- Job: either outer board of a three-board floor under a wooden box. Two per box, 400 a year.
- Datum: the box's centre line, with y measured outward from it and x along it.
- The walls stand on the board. They are 12 mm thick, with outer faces at y = 113 and x = ±175.
- The middle board is 10 mm thick and ends at y = 37.5. Both faces are to be level with it.
- A loose tongue, 8 mm wide and 2.8 mm thick, joins the two boards at mid-thickness. It must stay with this board and slide in the other.
- Two brass foot straps fold round the outer edge at x = ±94, with 1.5 mm inside radius. Each has two 1.2 × 8 mm pins, 12.5 mm in from the edge.
- Contents, at twice their weight: 100 N on the whole floor.
- Indoor humidity changes the wood's width by up to 0.6 % either way.

Movement matters more here than the 100 N. The board is rosewood, sawn and routed, with its grain along the 350 mm length. It is 74.5 mm wide and starts at y = 38.5, which leaves a 1 mm gap to the middle board. From the centre line to the outer screws is 107 mm; 0.6 % of that is 0.64 mm, so the gap never closes.

A groove 3 mm wide and 4 mm deep in the inner edge takes half of the tongue, which is glued there.

Six countersunk screws hold the board from below: four into the long wall at y = 107 and one into each end wall at y = 60. All enter the middle of a wall's thickness. The 47 mm between the rows moves 0.28 mm, which needs a test.

The outer lower edges are rounded to 1.5 mm, so that the straps lie close. Their pins get 0.85 mm pilot holes that stop inside the wood.

CAD program (CadQuery, mm):

```python
"""Floor board, drawn underside up: z = 0 is its lower face, and the walls stand on the face at z = -10."""

from math import radians
import cadquery as cq

WIDTH, DEPTH = 350, 226
WALL_T = 12
FLOOR_T = 10
MIDDLE_W = 75  # the middle one of three floor boards
GROOVE_W = 3
GROOVE_DEEP = 4
FLOOR_GAP = 1
SCREW_XS, SCREW_Y = (-150, -50, 50, 150), 60  # floor screws
ROUND = 1.5  # eased edges of the wood, and the inside of the brass that wraps them
PLATE_T = 0.91
FOOT_X = 94
FOOT_PIN = (7.5, -12.5)
SUNK_PIN = (1.2, 8, 0.85)
FLOOR_SCREW = (2.5, 25, 1.8)
STUD_HOLE = 2.7
BOARD_Y = MIDDLE_W / 2 + FLOOR_GAP
BOARD_HOLES = [(x, (DEPTH - WALL_T) / 2) for x in SCREW_XS] + [(side * (WIDTH - WALL_T) / 2, SCREW_Y) for side in (1, -1)]

# The feet are bent from flat plate, so half of the bend allowance sets how far in their pins land
HALF_BEND = radians(90) * (ROUND + 0.43 * PLATE_T) / 2
PIN_Y = DEPTH / 2 + FOOT_PIN[1] + HALF_BEND - ROUND
FLOOR_PINS = [(foot * FOOT_X + side * FOOT_PIN[0], PIN_Y) for foot in (-1, 1) for side in (1, -1)]


def grooves(*ys):
    return (
        cq.Workplane("XY", origin=(0, 0, -FLOOR_T / 2))
        .pushPoints([(0, y) for y in ys])
        .box(WIDTH, 2 * GROOVE_DEEP, GROOVE_W)
    )


def floor_board():
    return (
        cq.Workplane("XY", origin=(0, BOARD_Y, -FLOOR_T))
        .box(WIDTH, DEPTH / 2 - BOARD_Y, FLOOR_T, centered=(True, False, False))
        .edges("(>Z exc <Y) or (|Z and >Y)")
        .fillet(ROUND)
        .cut(grooves(BOARD_Y))
        .faces(">Z")
        .workplane(origin=(0, 0, 0))
        .pushPoints(BOARD_HOLES)
        .cskHole(STUD_HOLE, 2 * (FLOOR_SCREW[0] + 0.1), 90)
    )


wood = floor_board()

# pilot holes for the pins of the feet, which pass through the plate first
result = (
    wood.faces(">Z")
    .workplane(origin=(0, 0, 0))
    .pushPoints(FLOOR_PINS)
    .hole(SUNK_PIN[2], SUNK_PIN[1] - PLATE_T)
)
```
